This link joins a toy robot's leg to the moving arm that drives it, and carries the leg's share of the load: up to 22 N upward when a child leans on the toy. Take the crossing of the vertical pivot axis with the height of the ankle pin as datum. The arm ends in an eye with a 5.2 mm vertical hole, bevelled by 0.3 mm at its upper mouth, whose top is 3.0 mm and whose underside is 7.4 mm below the datum; the link turns there by about 15° either way and must not lift out. The ankle pin is 2 mm steel, horizontal, 16.5 mm out from the datum, fixed in a leg whose cheeks stand about 8.7 mm apart; the leg rocks on it through some 30°. Yearly need: 1.2 million, for greased indoor use.

The load hangs 16.5 mm outside the pivot, so bending decides the sizes. Acetal, injection moulded, serves as its own bearing at both ends.

- A 5 mm stub fills the eye's 5.2 mm hole. It is 4.6 mm long, 0.2 mm more than the eye is thick, so a flanged screw driven up into it holds the link without clamping it.
- At the stub's root, 22 N x 16.5 mm / 12 mm³ gives 30 MPa, with the screw's hole allowed for. In a sharp corner, even with 0.1 mm left by the tool, the stress would peak at about 2.6 x 30 = 78 MPa, beyond acetal's yield of some 65 MPa. So the corner has a radius of 0.3 mm, for which the bevel at the eye's mouth leaves room; the peak is about 1.9 x 30 = 57 MPa.
- The bar is 3.4 mm wide and 4.8 mm high, since the load is vertical. It sees 22 x 12.6 / 13 = 21 MPa where it meets the 7.8 mm boss.
- The ankle eye is 8.4 mm wide, to fill the leg's channel and keep the leg from twisting. Its hole is 2.2 mm, so the pin turns here.

The mould parts through the ankle eye, and one slide cores its hole.

The model, in build123d:

```python
"""Lower link."""

import math
from build123d import *

GAP = 0.2                   # running clearance of mouldings
DRAFT = 0.7
PILOT = 1.85
PIN_HOLE = 2.2
LEAD_IN = 0.3
SIDE = Plane.XZ
PIVOT = 5
PIVOT_ROOT = 0.3            # radius at the stub's root; any larger, it would foul the bevel at the eye's mouth
SPIDER_LOW = 27.2
SPIDER_ARM = 31.6
LOWER_LINK = 16.5
LINK_W = 8.4
LINK_EYE = 3
LINK_BAR = (3.4, 4.8)
ANKLE = (-0.8, 34.6)


def tan(angle):
    return math.tan(math.radians(angle))


def outline(points):
    """Lines through the points, with an arc where a point has a radius."""
    spots, corners = [Vector(*p[:2]) for p in points], []
    for k, p in enumerate(spots):
        a, b = (spots[k - 1] - p).normalized(), (spots[(k + 1) % len(spots)] - p).normalized()
        radius, half = points[k][2] if len(points[k]) > 2 else 0, math.radians(a.get_angle(b)) / 2
        corners.append([p + a * (radius / math.tan(half)), p + (a + b).normalized() * (radius / math.sin(half) - radius), p + b * (radius / math.tan(half))] if radius else [p])
    edges = []
    for k, corner in enumerate(corners):
        edges += [Edge.make_line(corners[k - 1][-1], corner[0]), *([Edge.make_three_point_arc(*corner)] if len(corner) > 1 else [])]
    return Wire(edges)


def turned(profile, at=(0, 0), plane=Plane.XY):
    """A profile of radius and height, revolved about the plane's normal."""
    return plane * (Pos(*at) * Solid.revolve(Face(Plane.XZ * outline(profile)), 360, Axis.Z))


def post(at, d, start, end, plane=Plane.XY, draft=0.0, tip=0.0):
    """A round post or hole, d across at its start, narrowing by the draft, with a chamfer at its end."""
    r, way = d / 2 - abs(end - start) * tan(draft), math.copysign(tip, end - start)
    return turned([(0, start), (d / 2, start), *([(r, end - way), (r - tip, end)] if tip else [(r, end)]), (0, end)], at, plane)


def cut(*shapes):
    add(list(shapes), mode=Mode.SUBTRACT)


def link_holes(*places):
    return [post((x, 0), PIN_HOLE, -12, 12, SIDE) for x in places]


half = ANKLE[1] - SPIDER_ARM - GAP / 2
with BuildPart() as link:
    Cylinder(3.9, 2 * half)
    with Locations((LOWER_LINK / 2, 0)):
        Box(LOWER_LINK, *LINK_BAR)
    add(post((LOWER_LINK, 0), 2 * LINK_EYE, -LINK_W / 2, LINK_W / 2, SIDE))
    add(post((0, 0), PIVOT, -half, SPIDER_LOW - GAP / 2 - ANKLE[1], draft=DRAFT, tip=LEAD_IN))
    fillet(link.edges().filter_by(GeomType.CIRCLE).filter_by(lambda edge: abs(edge.center().Z + half) < 0.01 and edge.radius < PIVOT / 2 + 0.1), PIVOT_ROOT)
    cut(post((0, 0), PILOT, -10, half - 1), *link_holes(LOWER_LINK))

result = link.part
```
